The installer of an electrical wall cabinet decides on site where the signal cable enters, from above or from below. Roof and floor therefore each have an opening that is delivered closed. Design the closing plate.

- Opening: 160 × 150 mm in 1 mm steel sheet.
- Four M5 studs, 12 mm long, point into the cabinet at ±60 mm along the 160 mm side and ±84 mm across it, from the opening's centre. Their positions may scatter by a few tenths of a millimetre.
- The plate lies on the inside of the sheet. A bracket stands 96.8 mm from the centre, towards the front; other parts are at least 103 mm away.
- The installer makes the hole for one cable gland with hand tools. The cable has ten cores of up to 1.5 mm².
- No gap may admit a 12 mm finger.
- Indoors, 0 to 40 °C; 1,000 a year.

A fitter has to pierce this plate with hand tools, so it is 1.5 mm aluminium, which a hole punch cuts easily. It is delivered blank, because only the site knows the gland's size and place. Laser cutting suits 1,000 a year of a flat shape without tools, and powder coating follows.

The plate measures 196 × 186 mm and laps the opening by 18 mm all round. The stud rows lie 9 mm outside the opening, in the middle of that lap. Towards the front the plate ends 93 mm from the centre, 3.8 mm short of the bracket.

The four holes are 7 mm for M5 studs. That gives 1 mm of play all round, so scattered studs still enter, and a flanged nut still covers the hole. Sheet, plate and a 5 mm nut take 7.5 mm of the 12 mm stud. The corners are rounded to 6 mm.

CAD program (OpenSCAD, mm):

```openscad
// Signal gland plate.

$fn = 96;

// Gland opening, and the studs around it
gland_long = 160;
gland_wide = 150;
studs = [for (x = [-60, 60], y = [-84, 84]) [x, y]];

gland_t = 1.5;
gland_lap = 18;
stud_hole = 7;
corner_r = 6;

eps = 0.01;

module centred(w, h, r) {
    offset(r) square([w - 2 * r, h - 2 * r], center = true);
}

module holes(d, t, at) {
    for (p = at)
        translate([p.x, p.y, -eps])
            cylinder(d = d, h = t + 2 * eps);
}

// Blank, pierced on site; aluminium, so that a hole punch cuts it easily.
module gland_plate() {
    difference() {
        linear_extrude(gland_t)
            centred(gland_long + 2 * gland_lap, gland_wide + 2 * gland_lap, corner_r);
        holes(stud_hole, gland_t, studs);
    }
}

gland_plate();
```
